Dirty water and air travel from a floor robot's squeegee hose up into its recovery tank. Design the rigid part of that way. The datum is the floor under the drive axle; x points right, y forward, z up.

- Start: a 38 mm hose pushes on at (138, -36, 178).
- End: a 38 mm inlet bend pushes on inside the tank, above (85, 215). Suction is shut off when water reaches z = 890.
- The tank's floor is at z = 695, with a rubber seal for a 38 mm pipe. The tank is lowered over the duct.
- The chassis plate's underside is at z = 203.6. Its opening begins at y = 162.
- Drive motors below reach z = 140.
- A clip under the plate and a U-bolt at z = 425 hold it.
- Up to 13 kPa of vacuum; grit and detergent.
- 1,500 a year.

Start and end differ by a level run and a rise, so one tube with a single 90° bend joins them without an inner joint that could catch fibres. Stainless 304, 38 mm outside with a 1.5 mm wall, fits hose, seal and inlet bend directly and stands grit. It is bent over a mandrel, which keeps the bore round.

The level run lies at z = 178: 19 mm above the motors and 6.6 mm under the chassis plate. The bend's radius is 60 mm. At 100 mm the tube's top would already be at z = 211 where the opening begins, and would strike the plate.

The riser ends at z = 930, 40 mm above the highest water, so the tank cannot drain back. Both ends have a 1 mm outer chamfer, which leads the tube into the seal and the hose over it.

CAD program (build123d, mm):

```python
"""Suction duct."""

from build123d import *

DUCT_D, DUCT_WALL, DUCT_BEND, DUCT_Z, DUCT_TOP = 38, 1.5, 60, 178, 930
DUCT_START = (138, -36)
RISER = (85, 215)
DUCT_CHAMFER = 1


def bent_tube(path, d, wall):
    with BuildPart() as tube:
        with BuildSketch(Plane(path @ 0, z_dir=path % 0)):
            Circle(d / 2)
            Circle(d / 2 - wall, mode=Mode.SUBTRACT)
        sweep(path=path)
    return tube.part


def duct_path():
    with BuildLine() as path:
        FilletPolyline((*DUCT_START, DUCT_Z), (*RISER, DUCT_Z), (*RISER, DUCT_TOP), radius=DUCT_BEND)
    return path.wire()


with BuildPart() as duct:
    add(bent_tube(duct_path(), DUCT_D, DUCT_WALL))
    chamfer([face.outer_wire().edge() for face in duct.faces().filter_by(GeomType.PLANE)], DUCT_CHAMFER)

result = duct.part
```
